Right side shell of a small walking toy. Datum: rear axle; x forward, y up, z outward from the toy's middle plane (mm).
- Turning 2 mm hexagon axles at (0, 0) and (30.2, 0); their pinions run against z 10, the legs start at z 13.3.
- Fixed 2 mm shafts at (15.1, 2.2) and (5.2, 13.8), ending at z 12.5.
- Tail: 3.3 mm shank turning in the middle plane, at 166° from (5.2, 13.8), starting 11.3 mm out. Half its bearing is here.
- Head: side at z 9.5, with 2.7 deep holes, 4 mm at (34.1, 30.9) and 2.2 mm at (45.6, 24).
- 3 mm pegs from outside, reaching z 10: ear (29.8, 36.4), cheek (40.4, 22.8) with a 1.75 mm key forward.
- Left shell: 2 mm pegs, 3 long, at (-9.2, 6.2), (-8.7, 24.6), (37.4, 0.2).
- Solar flap rests on a line from (23.3, 38.9), falling 17.7° rearward.
- Jaw's heel pushes 6 N at (45.6, 8.4).
- 100,000 a year.

Many seats in one piece, at this volume, mean injection moulding; ABS takes the pegs and stays tough.

The plate is a shallow tub: a 1.3 mm face with 1.2 mm walls, 1 degree of draft and 0.6 mm coves inside. Chest and rump walls reach the middle plane; they stop the jaw and form half the tail's bearing, 0.15 mm loose on the diameter. Ribs round the window slots stiffen the face.

Axle holes are 2.5 mm, and the hexagon turns in them on its 2.3 mm corners. The fixed shafts press into blind 1.98 mm holes. An imitation screw head over each leaves 1.2 mm of floor above the shaft's end, even under its slot.

Only the post at (-9.2, 6.2) has a round socket. The other two have slots pointing at it, with 0.25 mm of float each way, so shrinkage jams no peg. Small ribs in the sockets crush and grip.

The part in build123d (millimetres):

```python
"""Right plate."""

import functools
from itertools import accumulate
from math import atan2, cos, degrees, dist, radians, sin, tan
from build123d import *

def polar(radius, angle, start=(0, 0)):
    return (start[0] + radius * cos(radians(angle)), start[1] + radius * sin(radians(angle)))


def bearing(a, b):
    return degrees(atan2(b[1] - a[1], b[0] - a[0]))


DRAFT = tan(radians(1))
SHUT_OFF = tan(radians(3))  # the lean of a wall's end, beside which the halves of the mould shut on each other
COVE = 0.6
PRESS = 0.02  # on the diameter of a plain press fit
PEG_PLAY, PEG_LAND = 0.04, 0.6  # the wall of a ribbed socket only guides its peg; in a round one a short land, PRESS tight, centres the peg's end
PEG_FLOAT = 0.25  # of three posts one has a round socket; the others have slots that point at it, in which the pegs find their place by this much each way
CRUSH, CRUSH_RIB_D, CRUSH_GRIP = 0.15, 0.4, 2.1  # three ribs in a socket are this tight on the diameter, and flatten under a thumb's 30 N
END_PLAY = 0.2
LEAD_IN = 0.3
BLEND = 0.3  # how far a rib or boss roots in its wall
WHEELBASE = 30.2
REAR_AXLE, FRONT_AXLE = (0, 0), (WHEELBASE, 0)
CENTRE_SHAFT = (WHEELBASE / 2, 2.2)
UPPER_SHAFT = polar(dist(REAR_AXLE, CENTRE_SHAFT), 130.5, CENTRE_SHAFT)
HINGE = (23.3, 38.9)
BACK_SLOPE = 17.7
TAIL_WAY = 166
AXLE_BORE = 2.5
LONG_SHAFT_D, LONG_SHAFT_LENGTH = 2, 25
PLATE_OUT, PLATE_IN, PLATE_RIM = 13, 11.7, 10
PLATE_WALL, WINDOW_RIM, PLATE_EDGE = 1.2, 1.2, 0.25
PLATE_OUTLINE = [
    [(22.4, 40.9), (-6.4, 31.7)],
    [(-6.4, 31.7), (-10.6, 26.1), (-13, 20.2), (-13.6, 14), (-12.2, 7.8), (-9.1, 2.2), (-7.1, -2.2), (-6.2, -5.7)],
    [(-6.2, -5.7), (-5.6, -6.8), (-4.3, -7.2)],
    [(-4.3, -7.2), (4.4, -7.2)],
    [(4.4, -7.2), (5.6, -5), (7.1, -2.9), (9.2, -1.9)],
    [(9.2, -1.9), (20.3, -0.8)],
    [(20.3, -0.8), (23.3, -1.8), (25, -4.1), (25.7, -7.2)],
    [(25.7, -7.2), (35.6, -7.2)],
    [(35.6, -7.2), (36.9, -6.8), (37.5, -5.6)],
    [(37.5, -5.6), (39.2, -0.8), (41.9, 3.4), (45.2, 6.6), (48.8, 9.6), (51.4, 13.6), (52.3, 18.1), (51.3, 22.3), (48.8, 25.1), (45.2, 26.2), (41, 26.3), (38.6, 27.5),
     (37.7, 29.9), (38.4, 33.4), (39.1, 36.4), (38.6, 38.8), (36.8, 40.8), (33.8, 41.9), (29.9, 42.2), (26, 41.8), (22.4, 40.9)]]
WINDOW_TOP = [(22.1, 31), (21.4, 32.7), (19, 33.3), (16.6, 32.7), (14.3, 31.9), (12, 32), (10, 31), (8, 29.8), (5.6, 29.6), (4, 28.7), (2.3, 27.8), (-0.5, 27.7)]
WINDOW_SILL = [(4.4, 5.1), (6.2, 5.6), (7.9, 6.3), (11.5, 5.5), (15.5, 6.6), (19.8, 5.6), (23.4, 7.3)]
RIB_SLOTS = [
    [*WINDOW_TOP, (-3, 26.7), (-3.9, 24.7), (-3, 22.9), (-0.8, 22.6), (1.6, 23.5), (4, 24.7), (6.6, 25), (9.3, 26.3), (11.5, 26.1), (13.6, 27.3), (16.2, 28.1), (19.5, 27.8), (21.4, 29)],
    [(25, 21.8), (24.1, 23.7), (21.6, 24.4), (19.6, 23.7), (17.7, 22.8), (14.2, 23.2), (12, 22.3), (9.8, 21.4), (6.4, 21.5), (3, 20.1), (-0.6, 19.3), (-2.4, 17.2), (-1.6, 15.1),
     (0.6, 14.3), (2.6, 15.2), (4.9, 16.3), (7.8, 15.9), (10.8, 16.9), (13.6, 16.6), (15.8, 17.6), (18.5, 17.5), (21, 18.7), (23.6, 19)],
    [*WINDOW_SILL, (26.3, 7.9), (28.4, 9.7), (27.9, 12), (25.5, 13.1), (21.6, 11.8), (18.6, 12.4), (15.5, 11.5), (12.6, 12), (10.3, 11.1), (7.8, 11.3), (5, 10.4), (2.6, 10.4), (1, 8.1), (1.7, 5.9)]]
SCREW_HEAD_D, SCREW_HEAD_HIGH, SCREW_SLOT, SCREW_SLOT_ANGLE = 4.2, 1.4, 0.9, 30
BOSS_D = 4.4
CHEST_END, DECK_START = 45.6, 12
HEEL_OUT = 9
PLATE_POSTS = [(-9.2, 6.2), (-8.7, 24.6), (37.4, 0.2)]  # the first has the round socket
POST_D, PEG_D, PEG_LENGTH = 3.9, 2, 3
HEAD_PEGS = [((34.1, 30.9), 4), ((45.6, 24), 2.2)]
HEAD_PEG_DEPTH = 2.4
EAR_PEG, CHEEK_PEG, TRIM_PEG_D = (29.8, 36.4), (40.4, 22.8), 3
KEY_LENGTH = 3
RIGHT_KEY = 2
HEAD_OUT = 9.5
RIB = 1.1
TAIL_STEP = 11.3
TAIL_SHANK_D = 3.3
TAIL_PLAY = 0.15
TAIL_BOX_SEAM = 0.7


def outline(runs, inset=0.0, z=0.0):
    """A closed wire through runs of points (lines and splines, counter-clockwise), set inward by inset. A plain list of points is one smooth loop."""
    loop = isinstance(runs[0], tuple)
    points = runs if loop else [p for run in runs for p in run[:-1]]
    moved = {}
    for k, p in enumerate(points):
        a, b = (Vector(*polar(1, bearing(u, v) + 90)) for u, v in ((points[k - 1], p), (p, points[(k + 1) % len(points)])))
        moved[p] = Vector(*p, z) + (a + b) * (inset / max(1 + a.dot(b), 0.5))
    steps = lambda run: [0, *accumulate(dist(a, b) for a, b in zip(run, run[1:]))]
    if loop:
        return Wire([Edge.make_spline([moved[p] for p in runs], periodic=True, parameters=steps([*runs, runs[0]]))])
    return Wire([Edge.make_line(*map(moved.get, run)) if len(run) == 2 else Edge.make_spline([moved[p] for p in run], parameters=steps(run)) for run in runs])


def lofted(runs, *levels):
    """A solid through an outline at levels (z, inset)."""
    return Solid.make_loft([outline(runs, inset, z) for z, inset in levels], ruled=True)


def drafted(corners, root, tip, draft=DRAFT):
    """A prism whose polygon holds at tip and that widens toward root."""
    runs = [[a, b] for a, b in zip(corners, [*corners[1:], corners[0]])]
    return lofted(runs, (root, -abs(tip - root) * draft), (tip, 0))


def brick(x0, x1, y0, y1, z0, z1):
    return Solid.make_box(x1 - x0, y1 - y0, z1 - z0, Plane((x0, y0, z0)))


def turned(at, *steps):
    """A round solid along z through steps (diameter, z)."""
    points = [(0, 0, steps[0][1]), *((d / 2, 0, z) for d, z in steps), (0, 0, steps[-1][1])]
    return Solid.revolve(Face(Wire.make_polygon(points)), 360, Axis.Z).moved(Pos(*at))


def rod(at, d, z0, z1):
    return turned(at, (d, z0), (d, z1))


def boss(at, d, root, tip):
    return turned(at, (d + 2 * abs(tip - root) * DRAFT, root), (d, tip))


def peg(at, d, root, tip):
    return turned(at, (d, root), (d, tip - LEAD_IN * (1 if tip > root else -1)), (d - 2 * LEAD_IN, tip))


def socket(at, d, mouth, floor, lead=0.2):
    way = 1 if floor > mouth else -1
    return turned(at, (d + 2 * lead, mouth - way * 0.05), (d + 2 * lead, mouth), (d, mouth + way * lead), (d, floor))


def oblong(at, *steps):
    """As turned, but drawn out along x by PEG_FLOAT each way."""
    def slot(d, z):
        ends = [[(way * PEG_FLOAT, -way * d / 2, z), (way * (PEG_FLOAT + d / 2), 0, z), (way * PEG_FLOAT, way * d / 2, z)] for way in (1, -1)]
        return Wire([edge for end, other in (ends, ends[::-1]) for edge in (Edge.make_three_point_arc(*end), Edge.make_line(end[-1], other[0]))])

    return Solid.make_loft([slot(*step) for step in steps], ruled=True).moved(Pos(*at))


def peg_socket(at, d, mouth, end, floor, taper=0.0, shape=turned):
    """The hole for a peg of diameter d that goes in as far as end. Beyond that it narrows by taper."""
    way, wide, land = 1 if floor > mouth else -1, d + PEG_PLAY, d - PRESS
    start = end - way * (LEAD_IN + PEG_LAND)
    return shape(at, (wide + 0.4, mouth - way * 0.05), (wide + 0.4, mouth), (wide, mouth + way * 0.2), (wide, start - way * 0.1), (land, start), (land, end), (land - taper, floor))


def crush_rib(at, mouth, floor, across=CRUSH_RIB_D):
    """A round rib that grows out of a wall just inside the mouth, with a little draft."""
    way = 1 if floor > mouth else -1
    return turned(at, (across / 3, mouth + way * 0.25), (across - 0.03, mouth + way * 0.75), (across + 0.03, floor))


def crush_ribs(at, d, mouth, floor, start=60, tight=CRUSH):
    """The three ribs in the socket of a peg of diameter d."""
    across = min(CRUSH_RIB_D, d / 2)
    return [crush_rib(polar((d - tight + across) / 2, start + 120 * k, at), mouth, floor, across) for k in range(3)]


def socket_post(at, first, across, d, floor, taper):
    """A post from the floor to the middle plane, and its socket for a peg of diameter d: round with three ribs in the first post, and in the others a slot toward that one, with a rib on each flat."""
    root, grip = floor + BLEND, PEG_LENGTH - CRUSH_GRIP - LEAD_IN
    if at == first:
        return boss(at, across, root, 0), peg_socket(at, d, 0, PEG_LENGTH, floor, taper) - crush_ribs(at, d, grip, floor)
    post = oblong((0, 0), (across + 2 * root * DRAFT, root), (across, 0))
    ribs = [crush_rib((0, way * (d - CRUSH + CRUSH_RIB_D) / 2), grip, floor) for way in (1, -1)]
    slot = peg_socket((0, 0), d, 0, PEG_LENGTH, floor, taper, oblong) - ribs
    return [Pos(*at) * Rot(Z=bearing(first, at)) * shape for shape in (post, slot)]


def inside_corners(part, floor):
    """The sharp inside edges of part that lie on this floor or end on it."""
    def hollow(edge):
        normals = [face.normal_at(edge @ 0.5) for face in part.faces() if edge in face.edges()]
        across = normals[0] - normals[-1]
        return across.length > 0.7 and all(part.is_inside(edge @ 0.5 + across * way) for way in (0.05, -0.05))

    return [edge for edge in part.edges() if abs(edge.bounding_box().max.Z - floor) < 0.01 and hollow(edge)]


def on_flap(back, up, lifted=0):
    return polar(up, 90 + BACK_SLOPE - lifted, polar(-back, BACK_SLOPE - lifted, HINGE))


def on_tail(along, up):
    return polar(up, TAIL_WAY - 90, polar(along, TAIL_WAY, UPPER_SHAFT))


def plate_openings():
    """Where a plate's wall stops short of the middle: belly, mouth and neck, and the bed of the flap."""
    belly = drafted([(3.4, -12), (24, -12), (24, -5.2), (28, -5.2), (28, 3), (3.4, 3)], -1, PLATE_RIM, SHUT_OFF)
    chest = CHEST_END + (PLATE_RIM - HEEL_OUT) * SHUT_OFF
    neck = drafted([(chest, 2), (58, 2), (58, 48), (17, 48), (17, 36), (32, 12), (chest, 12)], -1, PLATE_RIM, SHUT_OFF)
    bed = drafted([on_flap(40, 0), on_flap(1.4, 0), on_flap(1.4, 6), on_flap(40, 6)], -1, PLATE_IN)
    return [belly, neck, bed]


def plate_room(wall, floor):
    return lofted(PLATE_OUTLINE, (-1, wall - (PLATE_OUT + 1) * DRAFT), (floor, wall - (PLATE_OUT - floor) * DRAFT))


def tail_bore(d, length=12):
    return Solid.make_cylinder(d / 2, length, Plane((*on_tail(TAIL_STEP - 1, 0), 0), z_dir=(*polar(1, TAIL_WAY), 0)))


@functools.cache
def plate_tub():
    """What both side plates share: face, rim, chest and rump walls, deck and tail bearing."""
    edge = PLATE_OUT - PLATE_EDGE
    with BuildPart() as tub:
        add(lofted(PLATE_OUTLINE, (0, -PLATE_OUT * DRAFT), (edge, 0), (PLATE_OUT, PLATE_EDGE)))
        add(plate_room(PLATE_WALL, PLATE_IN), mode=Mode.SUBTRACT)
        root, half = PLATE_IN + BLEND, TAIL_SHANK_D / 2 + 0.4
        deck = drafted([on_flap(36, -1.3), on_flap(DECK_START, -1.3), on_flap(DECK_START, 0.5), on_flap(36, 0.5)], root, 0)
        box = drafted([on_tail(TAIL_STEP + END_PLAY, -half - RIB), on_tail(TAIL_STEP + END_PLAY, half + RIB), on_tail(22, half + RIB), on_tail(22, -half - RIB)], root, TAIL_BOX_SEAM / 2)
        box -= drafted([on_tail(TAIL_STEP + 1.6, 0.2 - half), on_tail(TAIL_STEP + 1.6, half - 0.2), on_tail(23, half - 0.2), on_tail(23, 0.2 - half)], -1, root + 1)
        add([rib & plate_room(PLATE_WALL / 2, PLATE_OUT) for rib in (deck, box)])
        belly, neck, bed = plate_openings()
        add([belly, neck, bed], mode=Mode.SUBTRACT)
        # The walls run into the floor and into each other with a cove, but not where the flap lies
        fillet([edge for edge in inside_corners(tub.part, PLATE_IN) if not bed.is_inside(edge @ 0.5, 0.01)], COVE)
        add(tail_bore(TAIL_SHANK_D + TAIL_PLAY), mode=Mode.SUBTRACT)
    return tub.part


def plate(windows, key, slot_angle):
    """A side plate with its rimmed windows, bearings, imitation screws and pegs for the head."""
    root, edge = PLATE_IN + BLEND, PLATE_OUT - PLATE_EDGE
    with BuildPart() as side:
        add(plate_tub())
        for window in windows:
            add(lofted(window, (PLATE_RIM, -WINDOW_RIM), (root, -WINDOW_RIM)))
        for window in windows:
            add(lofted(window, (PLATE_RIM - 0.5, 0), (edge, 0), (PLATE_OUT + 0.1, -PLATE_EDGE - 0.1)), mode=Mode.SUBTRACT)
        for at in (REAR_AXLE, FRONT_AXLE):
            add(rod(at, BOSS_D + 0.4, PLATE_RIM, root))
            add(socket(at, AXLE_BORE, PLATE_RIM, PLATE_OUT + 1), mode=Mode.SUBTRACT)
        top = PLATE_OUT + SCREW_HEAD_HIGH
        for at in (CENTRE_SHAFT, UPPER_SHAFT):
            add(turned(at, (SCREW_HEAD_D, PLATE_RIM), (SCREW_HEAD_D, top - 0.4), (SCREW_HEAD_D - 0.8, top)))
            with Locations(Pos(*at, top) * Rot(Z=slot_angle)):
                Box(SCREW_HEAD_D + 1, SCREW_SLOT, 1.4, mode=Mode.SUBTRACT)
        for at, d in HEAD_PEGS:
            add([boss(at, d + 1.4, root, HEAD_OUT), peg(at, d, root, HEAD_OUT - HEAD_PEG_DEPTH)])
        add(socket(HEAD_PEGS[0][0], HEAD_PEGS[0][1] - 2, HEAD_OUT - HEAD_PEG_DEPTH, PLATE_IN, 0.05), mode=Mode.SUBTRACT)
        for at, wall in ((EAR_PEG, 1.1), (CHEEK_PEG, 0.95)):
            add(rod(at, TRIM_PEG_D + 2 * wall, PLATE_RIM, root))
            add(peg_socket(at, TRIM_PEG_D, PLATE_OUT, PLATE_RIM, PLATE_RIM - 1), mode=Mode.SUBTRACT)
            add(crush_ribs(at, TRIM_PEG_D, PLATE_RIM + CRUSH_GRIP, PLATE_RIM))
        add(brick(0, KEY_LENGTH, -key / 2, key / 2, PLATE_IN - BLEND, PLATE_OUT + 1).moved(Pos(*CHEEK_PEG)), mode=Mode.SUBTRACT)
    return side.part


with BuildPart() as side:
    add(plate(RIB_SLOTS, RIGHT_KEY, SCREW_SLOT_ANGLE))
    for at in (CENTRE_SHAFT, UPPER_SHAFT):
        add(socket(at, LONG_SHAFT_D - PRESS, PLATE_RIM, LONG_SHAFT_LENGTH / 2), mode=Mode.SUBTRACT)
    for at in PLATE_POSTS:
        post, hole = socket_post(at, PLATE_POSTS[0], POST_D, PEG_D, PLATE_IN, 0.5)
        add(post & plate_room(PLATE_WALL / 2, PLATE_OUT))
        add(hole, mode=Mode.SUBTRACT)

result = side.part
```
